- Joins a folding drone arm to the body. 480 a year, outdoors.
- Datum: arm's axis at the hinge face; x outward, z up.
- Body plates at z = ±15: M3 holes at x = -22 and -34, y = ±8.5. The lower also has a 3.02 mm hole at x = -22 and a 3.02 x 4 mm slot at x = -35, for aiming.
- Arm: a 9 mm fin turns on a 5 mm screw at x = 6, z = -8, between a 1 mm brass washer and a brass bush with a 1 mm flange. The bush's 7 mm shank must slide, pushed by springs with 975 N.
- Latch: 12 mm wide, on a 3 mm pin at x = -5, z = 18.5; its 4.5 mm spring stands at x = -12.5, from z = 9.
- Leads: a 10 mm liner at z = 3.
- Thrust: 42 N up, 278 mm beyond the pivot; the arm's stop bears at z = 12.

Thrust gives 42 x 278 = 11.7 N m. The stop bears 20 mm above the pivot, so the pivot is pulled with about 585 N. Two cheeks share it. The weaker one has a 7 mm bore in an eye of 5.5 mm radius: 2 mm of metal on each side, 4.4 mm thick, at about 17 N/mm2. I still choose 7075-T6, for the blow when an arm strikes something.

The block is milled, 50.5 x 24 x 36.8 mm over its cheeks and ears. Its body, 39 x 24 x 30 mm, fills the space between the plates. Four M3 threads above and four below spread the moment.

The fork is 11.1 mm wide: fin, washer, flange and 0.1 mm of play. Only one cheek has the 7 mm bore. The bush slides in it, so the springs squeeze the fin without bending the fork. Two blind bores take pressed 3 mm dowels, 13 mm apart. The latch's ears leave it 0.1 mm on each side, and its spring sits in a 5 mm pocket.

CAD program (CadQuery, mm):

```python
"""Hinge block."""

import math
import cadquery as cq

PITCH = {2: 0.4, 2.5: 0.45, 3: 0.5, 4: 0.7, 10: 1}
THREAD_DEPTH = {2: 5, 2.5: 5, 3: 6.5}
LEAD_IN, SMALL_LEAD_IN = 0.5, 0.3
CORE_H = 30
BLOCK_L, BLOCK_W = 39, 24
HINGE_WAY = 10
WAY_Z = 3
BLOCK_HOLES = [(x, y) for x in (-22, -34) for y in (-8.5, 8.5)]
BLOCK_DOWELS = [(-22, 0), (-35, 0)]
DOWEL_D = 3
DOWEL_SEAT = 6
DOWEL_GRIP = DOWEL_D - 0.015
PIVOT = (6, -8)
PIVOT_D = 5
BUSH_D = 7
CHEEK_R = 5.5
BRAKE_T = 1
FIN_W = 9
FORK = FIN_W / 2 + BRAKE_T
FIN_R = 3.2
LATCH_PIVOT = (-5, 18.5)
LATCH_PIN = 3
LATCH_W = 12
EAR_Y = 10
EAR_R = 3.3
SPRING_X = -12.5
SPRING_SEAT = 9
SPRING_D = 4.5


def outline(corners):
    """A closed outline in x and z through corners (x, z) or (x, z, radius)."""
    points = [cq.Vector(c[0], c[1], 0) for c in corners]
    wire, last = cq.Workplane("XZ"), None
    for k, corner in enumerate(corners):
        here = points[k]
        back, on = (points[k - 1] - here).normalized(), (points[(k + 1) % len(points)] - here).normalized()
        radius, half = corner[2] if len(corner) > 2 else 0, back.getAngle(on) / 2
        start = here + back * (radius / math.tan(half)) if radius else here
        if last is None:
            wire = wire.moveTo(start.x, start.y)
        elif (start - last).Length > 1e-6:
            wire = wire.lineTo(start.x, start.y)
        last = start
        if radius:
            middle = here + (back + on).normalized() * (radius * (1 / math.sin(half) - 1))
            last = here + on * (radius / math.tan(half))
            wire = wire.threePointArc((middle.x, middle.y), (last.x, last.y))
    return wire.close()


def across(corners, width):
    """Extrudes an outline in x and z evenly to both sides."""
    return outline(corners).extrude(width / 2, both=True)


def seat(body, plane, points, diameter, depth):
    """Bores with a lead-in."""
    size = LEAD_IN if diameter > 8 else SMALL_LEAD_IN
    return body.copyWorkplane(plane).pushPoints(points).cskHole(diameter, diameter + 2 * size, 90, depth)


def tapped(body, plane, points, size):
    """Blind threads, with the tap drill's hole beyond them."""
    depth = THREAD_DEPTH[size]
    body = body.copyWorkplane(plane).pushPoints(points).hole(size, depth)
    return body.pushPoints(points).hole(size - PITCH[size], depth + 2 * PITCH[size])


(px, pz), (lx, lz), top = PIVOT, LATCH_PIVOT, CORE_H / 2
cheeks = [(-1, -top), (0, -top), (2.6, pz - CHEEK_R, FIN_R), (px + CHEEK_R, pz - CHEEK_R, CHEEK_R), (px + CHEEK_R, pz + CHEEK_R, CHEEK_R), (0, pz + CHEEK_R, FIN_R), (0, 1), (-1, 1)]
ears = [(lx - 10, top - 1), (0, top - 1), (0, lz + EAR_R, EAR_R), (lx - EAR_R, lz + EAR_R, EAR_R), (lx - EAR_R, top, 3.2), (lx - 10, top)]

front = cq.Workplane("YZ")
side = cq.Workplane("ZX", origin=(0, EAR_Y, 0))
upper = cq.Workplane("XY", origin=(0, 0, top))
lower = cq.Workplane(cq.Plane(origin=(0, 0, -top), xDir=(1, 0, 0), normal=(0, 0, -1)))

hinge = (
    across([(-BLOCK_L, -top, 1), (0, -top), (0, top), (-BLOCK_L, top, 1)], BLOCK_W)
    .union(across(cheeks, 2 * EAR_Y))
    .union(across(ears, 2 * EAR_Y))
)

# fork for the arm's fin
hinge = hinge.cut(
    cq.Workplane("XY").box(2 * px, 2 * FORK + 0.1, CORE_H, centered=(False, True, True)).translate((0, 0.05, 0))
)
# fork for the latch
hinge = hinge.cut(
    cq.Workplane("XY").box(BLOCK_L, LATCH_W + 0.2, 10, centered=(False, True, False)).translate((-BLOCK_L, 0, top))
)

hinge = seat(hinge, front, [(0, WAY_Z)], HINGE_WAY, BLOCK_L)
hinge = seat(hinge, side, [(pz, px)], BUSH_D, EAR_Y)  # the brake's bush slides in this cheek
hinge = hinge.pushPoints([(pz, px)]).hole(PIVOT_D + 0.02, 2 * EAR_Y)
hinge = seat(hinge, side, [(lz, lx)], LATCH_PIN + 0.04, 2 * EAR_Y)
hinge = hinge.copyWorkplane(upper).pushPoints([(SPRING_X, 0)]).hole(SPRING_D + 0.5, top - SPRING_SEAT)
for plane in (lower, upper):
    hinge = tapped(hinge, plane, BLOCK_HOLES, 3)
hinge = seat(hinge, lower, BLOCK_DOWELS, DOWEL_GRIP, DOWEL_SEAT)
hinge = hinge.pushPoints(BLOCK_DOWELS).hole(DOWEL_D - 0.2, DOWEL_SEAT + 1.5)

result = hinge
```
